At the end of an underwater manipulator, two opposed jaws 60 mm wide need a body that joins them to a rotating spindle with a 75 mm end face, two 8 mm dowels 60 mm apart that stand 12 mm out, and six M8 threads at (±15, ±26) and (0, ±30) mm, the dowels lying at (±30, 0) and x running along the jaws' pins. Measured from that face, the jaws swing on 12 mm pins, ground to s6 and pressed into the body, 70 mm ahead and 42 mm either side of the axis, while a 20 mm piston rod on the axis pulls them shut with up to 20.7 kN through a 12 × 60 mm cross pin, which is pressed into the rod, is 53 mm ahead when shut, moves up to 34 mm further and is fitted last. The rod's cylinder fills a 46 mm pocket in the spindle, flush with that face, and only the body keeps it in. The jaws lift up to 181 kg, 170 mm beyond their pins, in seawater, and two bodies are needed a year.

The piston's force returns through the jaw pins, so the body is a fork that closes a short loop. With the grip's own reaction at the tips, each pin carries up to 14 kN on two cheeks of 12.7 mm, or 46 MPa of bearing pressure. That suits 6061, which keeps the arm's end light.

I mill it from one block, 86 mm wide, and cut the 60.6 mm slot last, when the outside no longer needs clamping hard. The jaws have 0.3 mm each side and are guided over their whole width.

A 22 mm base takes the screw heads inside the slot and has a 21 mm opening for the rod, which leaves 0.5 mm all round. A 20 mm opening would leave the 20 mm rod no clearance, and as its cylinder already guides it, it would rub and score there. The dowel holes are reamed 15 mm deep, 3 more than the dowels need. A 13 mm hole through both cheeks, 53 mm ahead, lines up with the shut piston, so the cross pin can be pushed in from the side.

The model, in build123d:

```python
"""Jaw body. x runs ahead from the spindle's face, y across the axis toward the jaws' pins, and z along those pins."""

from build123d import *

def corners(x, y):
    return [(x, y), (-x, y), (-x, -y), (x, -y)]


CLEAR = {4: 4.5, 5: 5.5, 6: 6.6, 8: 9, 10: 11, 12: 13.5, 16: 17.5, 20: 22}  # ISO 273 clearance holes
SPINDLE_SCREWS = [*corners(15, 26), (0, 30), (0, -30)]
SPINDLE_DOWEL, SPINDLE_DOWELS, DOWEL_DEPTH = (8, 24), [(30, 0), (-30, 0)], 12  # they centre the body on the spindle and carry the torque
PISTON_ROD = 20
JAW_PIVOT, JAW_PIN_X, JAW_W, JAW_BODY_W, JAW_BASE_T, JAW_PIVOT_D, JAW_PIN_D = (70, 42), 53, 60, 86, 22, 12, 12
DOWN = (Align.CENTER, Align.CENTER, Align.MAX)


def top(z):
    return Plane.XY.offset(z)


def outline(points, plane=Plane.XY):
    """A closed sketch. A third number at a corner is its radius, or its chamfer if negative."""
    turning = sum(a[0] * b[1] - b[0] * a[1] for a, b in zip(points, points[1:] + points[:1]))
    with BuildSketch(plane) as sketch:
        with BuildLine():
            Polyline(*[p[:2] for p in (points if turning > 0 else points[::-1])], close=True)
        make_face()
        for u, v, *size in points:
            if size:
                corner = sketch.vertices().sort_by_distance((u, v, 0))[0]
                fillet(corner, size[0]) if size[0] > 0 else chamfer(corner, -size[0])
    return sketch.sketch


def block(x, y, z, mode=Mode.ADD):
    with Locations((x[0], y[0], z[0])):
        Box(x[1] - x[0], y[1] - y[0], z[1] - z[0], align=Align.MIN, mode=mode)


def drill(d, depth, points=((0, 0),), face=Plane.XY):
    with Locations(face), Locations(*points):
        Cylinder(d / 2, depth, align=DOWN, mode=Mode.SUBTRACT)


def roll_face(x, y):
    """A plane that faces ahead; its own first axis runs along the jaws' pins."""
    return Plane((x, y, 0), x_dir=(0, 0, -1), z_dir=(1, 0, 0))


x, y = JAW_PIVOT
with BuildPart() as body:
    extrude(outline([(0, -44), (x - 15, -y - 17, 20), (x + 17, -y - 17, 16), (x + 17, y + 17, 16), (x - 15, y + 17, 20), (0, 44)]), JAW_BODY_W / 2, both=True)
    block((JAW_BASE_T, 2 * x), (-2 * y, 2 * y), (-JAW_W / 2 - 0.3, JAW_W / 2 + 0.3), Mode.SUBTRACT)
    drill(JAW_PIVOT_D, JAW_BODY_W, [(x, y), (x, -y)], top(JAW_BODY_W / 2))
    drill(JAW_PIN_D + 1, JAW_BODY_W, [(JAW_PIN_X, 0)], top(JAW_BODY_W / 2))  # the cross pin goes in here
    drill(PISTON_ROD + 1, JAW_BASE_T, face=roll_face(JAW_BASE_T, 0))  # clear of the rod, which its cylinder guides
    drill(CLEAR[8], JAW_BASE_T, SPINDLE_SCREWS, roll_face(JAW_BASE_T, 0))
    drill(SPINDLE_DOWEL[0], SPINDLE_DOWEL[1] - DOWEL_DEPTH + 3, SPINDLE_DOWELS, Plane((0, 0, 0), x_dir=(0, 0, 1), z_dir=(-1, 0, 0)))

result = body.part
```
